This part closes the bottom of a bait boat's hopper and drops open. All sizes run from its hinge axis, across the front. The hopper's opening, about 86 x 89 mm, is centred 55 mm aft, with its rim 2.2 mm above the axis. Two grooves in the hull, 4.3 mm wide, 10 mm long across the boat and centred 44.5 mm either side of the middle, take the hinge and are closed from below. A steel keeper, 15 mm across with M2 threads 24 mm apart, must rest 112 mm aft and 1.8 mm above the axis, where a 30 N magnet holds it. A 4 N plunger pushes down 105.7 mm aft and 12 mm to port. The recess is 101.6 mm wide, but 83 mm within 9.4 mm of the axis, and 103.8 mm long, with a pocket 32.6 mm wide reaching 121.5 mm aft. Bait weighs 10 N; the swing is 92 degrees; 2,000 a year.

Ten newtons in the middle bend the door with 10 x 55 x 57 / 112 = 280 N mm. A flat plate 100 mm wide and 2 mm thick has a section of 67 mm³, so it sees about 4 MPa. Strength is easy; stiffness needs help. Four ribs 5 mm high stand up into the opening, and a border with two long ribs stiffens the underside.

The door is ABS, moulded in one piece with its pivots. These are 3.96 mm across and turn in the hull's grooves. The mould parts through their axis, so they need no slide.

The plate is 103 mm long. A tab 31 mm wide carries on to 116.5 mm and gives both keeper and plunger a seat. The keeper's screws go in from below, with their heads sunk. Corners of 22 mm radius round off the aft end.

The part in CadQuery (millimetres):

```python
"""Door."""

import math
import cadquery as cq

CORE_DRAFT = 0.5  # ribs, bosses and bores
HINGE_X = 261
HINGE_Z = -76.4
PIVOT_D = 4
DOOR_W = 100
DOOR_L = 103
DOOR_R = 22
DOOR_T = 2
DOOR_RIB = 1.8
DOOR_TOP = HINGE_Z + 1.8
DOOR_BORDER = 5
DOOR_RIB_Y = 16.5
DOOR_RIB_W = 3
DOOR_STIFFENER = 5
PLATE_Y = 46
PLATE_L = 18
PLATE_W = 8
LATCH_X = 149
TAB_W = 31
TAB_END = 144.5
TAB_BOSS_D = 15
KEEPER_PITCH = 24
THROAT_X = 206
THROAT_L = 83
SIDES = (1, -1)


def lean(height, angle):
    """How far a drafted face moves over a height."""
    return abs(height) * math.tan(math.radians(angle))


def both(spots):
    """Places on the port side, with their twins to starboard."""
    return [(x, side * y) for side in SIDES for x, y in spots]


def rib(outline, thick, tip, root):
    """A rib with an outline of (x, z), thick across at height tip and drafted toward height root."""
    foot = thick / 2 + lean(root - tip, CORE_DRAFT)
    section = (
        cq.Workplane("YZ")
        .polyline([(-thick / 2, tip), (thick / 2, tip), (foot, root), (-foot, root)])
        .close()
        .extrude(100, both=True)
    )
    return cq.Workplane("XZ").polyline(outline).close().extrude(thick, both=True).intersect(section)


top, half, latch = DOOR_TOP - HINGE_Z, DOOR_W / 2, LATCH_X - HINGE_X
notch_x, notch_y, thick = -PLATE_L / 2 - 1.6, PLATE_Y - PLATE_W / 2 - 1, DOOR_T + DOOR_RIB

aft_end, front_end = (THROAT_X + way * (THROAT_L / 2 - 1.5) - HINGE_X for way in (-1, 1))
stiffener = rib(
    [
        (aft_end, top - 1),
        (front_end, top - 1),
        (front_end - 3, top + DOOR_STIFFENER),
        (aft_end + 3, top + DOOR_STIFFENER),
    ],
    1.2,
    top + DOOR_STIFFENER + 1,
    top - 2,
)  # in the throat


def outline(inset, z, depth):
    x, y, aft, side = notch_x - inset * 0.8, notch_y - inset * 0.8, inset - DOOR_L, half - inset
    return (
        cq.Workplane("XY", origin=(0, 0, z))
        .polyline([(aft, -side), (x, -side), (x, -y), (0, -y), (0, y), (x, y), (x, side), (aft, side)])
        .close()
        .extrude(-depth)
        .edges("|Z")
        .edges("<X")
        .fillet(DOOR_R - inset)
        .edges("|Z")
        .edges(cq.selectors.BoxSelector((x - 1, -y - 1, z - depth), (x + 1, y + 1, z)))
        .fillet(0.6 + inset * 0.6)
    )


def tab_boss(width, end, depth):
    return (
        cq.Workplane("XY", origin=(0, 0, top))
        .moveTo(end, -width / 2)
        .lineTo(latch, -width / 2)
        .threePointArc((latch - width / 2, 0), (latch, width / 2))
        .lineTo(end, width / 2)
        .close()
        .extrude(-depth)
    )


door = outline(0, top, thick).cut(outline(DOOR_BORDER, top - DOOR_T, DOOR_RIB))

ribs = (
    cq.Workplane("XY", origin=(0, 0, top))
    .pushPoints(both([(-(DOOR_L - 1) / 2, DOOR_RIB_Y)]))
    .rect(DOOR_L - 1, DOOR_RIB_W)
    .extrude(-thick)
)
tab_l = HINGE_X - DOOR_L - TAB_END + 2
tab = (
    cq.Workplane("XY", origin=(TAB_END - HINGE_X + tab_l / 2, 0, top))
    .rect(tab_l, TAB_W)
    .extrude(-thick)
    .edges("|Z")
    .fillet(1)
)
door = door.union(ribs).union(tab).union(tab_boss(TAB_BOSS_D, -DOOR_L, thick + 0.8))

for y in (-33, -11, 11, 33):
    door = door.union(stiffener.translate((0, y, 0)))

pivot = (
    cq.Workplane("XZ")
    .circle(PIVOT_D / 2 - 0.02)
    .extrude(PLATE_Y + 3.1, both=True)
    .faces("<Y or >Y")
    .edges()
    .chamfer(0.4)
)
door = door.union(pivot)

keeper_screws = both([(latch, KEEPER_PITCH / 2)])
door = door.cut(tab_boss(TAB_BOSS_D - 4, -DOOR_L - 2, 2.6))  # cored from above
for d, z in ((2.2, top), (4.6, top - DOOR_T)):
    door = door.cut(
        cq.Workplane("XY", origin=(0, 0, -5)).pushPoints(keeper_screws).circle(d / 2).extrude(z + 5)
    )

result = door
```
